The upper back of a walking exoskeleton has to stay against the wearer's trunk, and this strap does that on the right side. It is sewn to the front face of a back cushion, about 65 mm from the spine's line and 370 to 420 mm above the hip axes. It passes over the shoulder, about 485 mm above those axes, and comes down the chest, whose front lies some 255 mm ahead of the cushion. It ends about 150 mm from the middle, above a buckle for 25 mm webbing at the flank. A chest strap is sewn to it 332 mm above the hip axes. With both hip drives at peak it pulls with about 210 N for a second or two. It must keep off the neck. 60 a year.

From the spine's side to the flank the strap has to move about 85 mm outward. A straight band would twist and dig in with one edge, so the blank itself is cut on a sweep: its middle shifts 97 mm outward from end to end, of which the slope of the shoulder takes back about 10. That also leads it away from the neck.

It is cloth with a foam core, 5 mm thick. The width grows from 56 mm at the cushion to 60 where the shoulder bend begins and 68 where it ends, since the pressure is highest in this bend, and narrows to 38 at the buckle. Over the shoulder's 67.5 mm inner radius, 210/(67.5 x 68) gives 46 kPa at peak where the strap is widest, and 210/(67.5 x 60) gives 52 kPa at the back, where the bend begins and the strap is 60 mm wide. In walking it is much less.

Shaped warm over a form, it keeps two bends: a tight one over the shoulder and a wide one of 135 mm down the chest. It therefore stands open while the patient is strapped in. The flat length is about 480 mm.

The part in FreeCAD (millimetres):

```python
"""Shoulder strap right.

The origin lies 484 above the hip axes and 103 to the wearer's right of the middle.
x points to the rear, y up and -z outward; y and z lean 8 degrees with the slope of the shoulder.
"""

import math
import FreeCAD as App
import Part
from FreeCAD import Vector

Z = Vector(0, 0, 1)

BACK_Y = 149.5
BACK_T = 4
PAD_T = 5
WEBBING_T = 1.5
BACK_PAD_T = 16
SPINE_PAD_Y = BACK_Y - BACK_T - BACK_PAD_T - 2 * WEBBING_T
SHOULDER_T = PAD_T
SHOULDER_R = 70
CHEST_Y = -130
SHOULDER_START = Vector(SPINE_PAD_Y - SHOULDER_T / 2, -SHOULDER_R - 50, 0)
SHOULDER_HEADING = 90
SHOULDER_PATH = [50, (SHOULDER_R, 90), SPINE_PAD_Y - CHEST_Y - SHOULDER_T - SHOULDER_R - 135, (135, 90), 60]
SHOULDER_EDGES = [(-52, 4), (-52, 8), (-35, 33), (-32, 36), (16, 82), (54, 92)]


def length_of(item):
    return item[0] * math.radians(item[1]) if isinstance(item, tuple) else item


def pos(x, y):
    return App.Placement(Vector(x, y, 0), App.Rotation())


def station(run):
    """The place on a band after this run: x along it, y to its left."""
    place = App.Placement(SHOULDER_START, App.Rotation(Z, SHOULDER_HEADING))
    for item in SHOULDER_PATH:
        step = min(run, length_of(item))
        if isinstance(item, tuple):
            radius = item[0]
            turn = App.Placement(Vector(), App.Rotation(Z, math.degrees(step / radius)))
            place = place * pos(0, radius) * turn * pos(0, -radius)
        else:
            place = place * pos(step, 0)
        run -= step
    return place


def section(run, low, high):
    place = station(run)
    half = SHOULDER_T / 2
    corners = [(-half, low), (half, low), (half, high), (-half, high), (-half, low)]
    return Part.makePolygon([place.multVec(Vector(0, y, z)) for y, z in corners])


def make_shoulder_strap_left():
    """A strip of one thickness, bent along its path."""
    runs = [sum(map(length_of, SHOULDER_PATH[:k])) for k in range(len(SHOULDER_PATH) + 1)]
    marks = [(run, *edges) for run, edges in zip(runs, SHOULDER_EDGES)]
    pieces = []
    for item, first, last in zip(SHOULDER_PATH, marks, marks[1:]):
        steps = 8 if isinstance(item, tuple) else 1
        sections = []
        for k in range(steps + 1):
            run, low, high = (u + (v - u) * k / steps for u, v in zip(first, last))
            sections.append(section(run, low, high))
        pieces.append(Part.makeLoft(sections, True, False, False, 8))
    return pieces[0].multiFuse(pieces[1:])


piece = make_shoulder_strap_left()

result = piece.mirror(Vector(0, 0, 0), Z)
Part.show(result)
```
